- Holds four electrical contacts in the hull's half of a drone's arm joint and insulates them from the metal round them.
- Datum: a shoulder in the metal socket that faces the arm. Behind it the bore is 46 mm for 8 mm; in front it is 52. A 3 mm key pin stands into the front bore, 10 mm from the shoulder and down to radius 24.9; the part must pass it.
- Two power contacts, bodies 5.5 mm across and 16 long, at (0, ±5); two signal contacts, 3 mm across, at (10, ±3). They are potted, with their mouths at the front face.
- The arm's own insulator comes to 1.3 mm in front of the shoulder.
- Four M3 screws enter the bore radially, 4 mm behind the shoulder, with their tips at radius 21.
- Plugging in pushes it toward the hull, unplugging pulls it out, both by hand. It must not turn.
- For repair it comes out with its leads still attached.
- 720 a year.

The part must insulate, and it has bosses, a thin rim and side holes in one small cup. Printed in PA12 powder it needs no tool and no slides, and many fit in one build.

The cup is 45.8 mm across and 8.8 mm deep, 0.2 mm under the 46 bore. Powder prints vary by about 0.3 mm either way, so a cup can come out at 46.1; any that binds is rubbed down to 45.8. A 49 × 0.8 mm flange sits on the shoulder and takes the push of plugging in. It leaves 0.5 mm to the arm's insulator, so the two never meet before the joint is home.

Three 3.4 mm holes in the rim take the tips of three of the radial screws. These stop it turning and hold it against unplugging; with the three backed out by 2.5 mm it comes free, leads and all.

With four holes 90° apart, the carrier could go back half a turn wrong after a repair, with the power poles swapped. The arm's power pins are 2 mm longer than its signal pins, and would touch the wrong poles before the signal pins struck the web. So the rim has no hole opposite the signal contacts, and the hull's designer is asked for an M3 × 6 screw there in place of the M3 × 10. Its tip stops at radius 25, 2 mm outside the bore. It goes opposite the key pin, whichever way the carrier lies; on alternate arms the socket sits a quarter turn round, and the short screw with it. In a carrier turned wrong, a long screw meets the solid rim and its head stands about 2 mm proud; it must not be forced, as it could pierce the rim. The short screw must never change places with a long one, which could let a wrong carrier pass. No screw need come out for a repair, and any that does goes back into its own hole before the next is touched.

The web is 2 mm and the rim 1.4. Each contact stands in a boss with 1.7 mm of wall, as deep as the cup, and has 0.2 mm on the diameter for potting, once its hole is reamed to 5.7 or 3.2 mm after printing.

The part in CadQuery (millimetres):

```python
"""Socket carrier. z points toward the arm, and the socket's shoulder lies at z = -16."""

import cadquery as cq

SOCKET_RING = (-24, -16)
SOCKET_RING_D = 46
STUB_SCREW_S = -20
RADIAL_SCREWS = 4
CARRIER_WEB, CARRIER_RIM, CARRIER_FLANGE_D, CARRIER_FLANGE_T = 2, 1.4, 49, 0.8
POWER_PINS, SIGNAL_PINS = [(0, y) for y in (5, -5)], [(10, y) for y in (3, -3)]  # up, across
POWER_CONTACT, SIGNAL_CONTACT = (4, 5.5, 9), (2, 3, 7)  # pin, body, pin's length
GLUE = 0.2  # bond gap on a diameter
M3_CLEAR = 3.4
LEAD_IN = 0.5

CARRIER_FACE = SOCKET_RING[1] + CARRIER_FLANGE_T

d = SOCKET_RING_D - GLUE
back, shoulder = SOCKET_RING
height = CARRIER_FACE - back

# A cup with its web at the station face, and a boss round each contact.
part = (
    cq.Workplane("XZ")
    .polyline([
        (0, CARRIER_FACE),
        (CARRIER_FLANGE_D / 2, CARRIER_FACE),
        (CARRIER_FLANGE_D / 2, shoulder),
        (d / 2, shoulder),
        (d / 2, back + LEAD_IN),
        (d / 2 - LEAD_IN, back),
        (d / 2 - CARRIER_RIM, back),
        (d / 2 - CARRIER_RIM, CARRIER_FACE - CARRIER_WEB),
        (0, CARRIER_FACE - CARRIER_WEB),
    ])
    .close()
    .revolve(360, (0, 0), (0, 1))
)
contacts = ((POWER_PINS, POWER_CONTACT), (SIGNAL_PINS, SIGNAL_CONTACT))
for pins, (_, body, _) in contacts:
    for x, y in pins:
        part = part.union(cq.Workplane("XY", origin=(x, y, back)).circle(body / 2 + 1.8).extrude(height))
for pins, (_, body, _) in contacts:
    part = part.cut(
        cq.Workplane("XY", origin=(0, 0, back)).pushPoints(pins).circle((body + GLUE) / 2).extrude(height)
    )

# the long screws' tips hold it and stop it turning; backed out, they let it go with its leads
screw_hole = cq.Workplane("YZ", origin=(d / 2 - 3, 0, STUB_SCREW_S)).circle(M3_CLEAR / 2).extrude(6)
for k in (0, 1, 3):  # solid opposite the signal contacts, over a short screw, so that the long ones fit the carrier one way only
    part = part.cut(screw_hole.rotate((0, 0, 0), (0, 0, 1), 360 * k / RADIAL_SCREWS))

result = part
```
